Two curved acrylic doors each turn on an upper and a lower pivot. This piece joins the pane to a pivot; one pattern should serve all four corners, 800 a year.

Measured from the pivot axis and the bearing face:

1. The pane ends in a flat tail 5 mm thick and 31 mm long. Its edge lies at least 7 mm from the bearing face, its end 5 mm behind the axis, its outer face 4.5 mm outside the axis.
2. The pane must come out for cleaning. Acrylic may be pressed only through a loose 2 mm steel pad, 28 x 13 mm, on its inner face.
3. The pivot is a shoulder screw with an M3 x 5 thread, entering from the bearing face.
4. Upper pieces also carry a hardened 4 mm stop pin, 6 mm deep, 10 mm from the axis towards the free edge of the door. It takes 78 N, 2.7 mm above the bearing face.
5. In sight, and touched by damp hands.

I mill a block 30 x 14 x 20 mm from brass C360 and chrome it: it cuts and taps easily, and the plating suits damp hands.

An open slot 7.5 mm wide takes the 5 mm pane and the 2 mm pad with 0.5 mm to spare. Two M4 set screws through the 4 mm inner wall press on the pad, so the pane slides out once they are slackened. The outer wall is 2.5 mm, which keeps the visible side slim.

The floor is 7 mm thick, enough for the M3 thread and the pin. A 3.97 mm hole grips the pin; 78 N at that height gives a peak pressure of about 22 MPa in the brass. M3 holes lie 10 mm to either side of it, so the same piece turns over for upper, lower, left and right.

The model, in FreeCAD:

```python
"""Pivot clamp. The same at both ends: the rear thread takes the pivot screw, the plain middle hole of an upper clamp the stop pin.
The origin lies on the bearing face, at the middle hole, 10 mm from the pivot axis; -Y points out of the door."""

import FreeCAD as App
import Part
from FreeCAD import Vector

CLAMP_L, CLAMP_W, CLAMP_H, CLAMP_WALL = 30, 14, 20, 2.5
CLAMP_FLOOR, CLAMP_SLOT, GRIPS_X, GRIP_Z, PIN_D, PIN_PITCH = 7, 7.5, (-8, 8), 14, 4, 10
PIN_HOLE = PIN_D - 0.03

slot = Part.makeBox(
    CLAMP_L, CLAMP_SLOT, CLAMP_H - CLAMP_FLOOR,
    Vector(-CLAMP_L / 2, CLAMP_WALL - CLAMP_W / 2, CLAMP_FLOOR),
)

grips = [
    Part.makeCylinder(4 / 2, CLAMP_W / 2, Vector(x, CLAMP_W / 2, GRIP_Z), Vector(0, -1, 0))
    for x in GRIPS_X
]

holes = [Part.makeCylinder(PIN_HOLE / 2, CLAMP_H)]
holes += [Part.makeCylinder(3 / 2, CLAMP_H, Vector(x, 0, 0)) for x in (-PIN_PITCH, PIN_PITCH)]

clamp = Part.makeBox(CLAMP_L, CLAMP_W, CLAMP_H, Vector(-CLAMP_L / 2, -CLAMP_W / 2, 0))
upright = [e for e in clamp.Edges if abs(e.tangentAt(e.FirstParameter).z) > 0.99]
clamp = clamp.makeFillet(0.8, upright)
clamp = clamp.cut([slot] + holes + grips).removeSplitter()

result = clamp
Part.show(result)
```
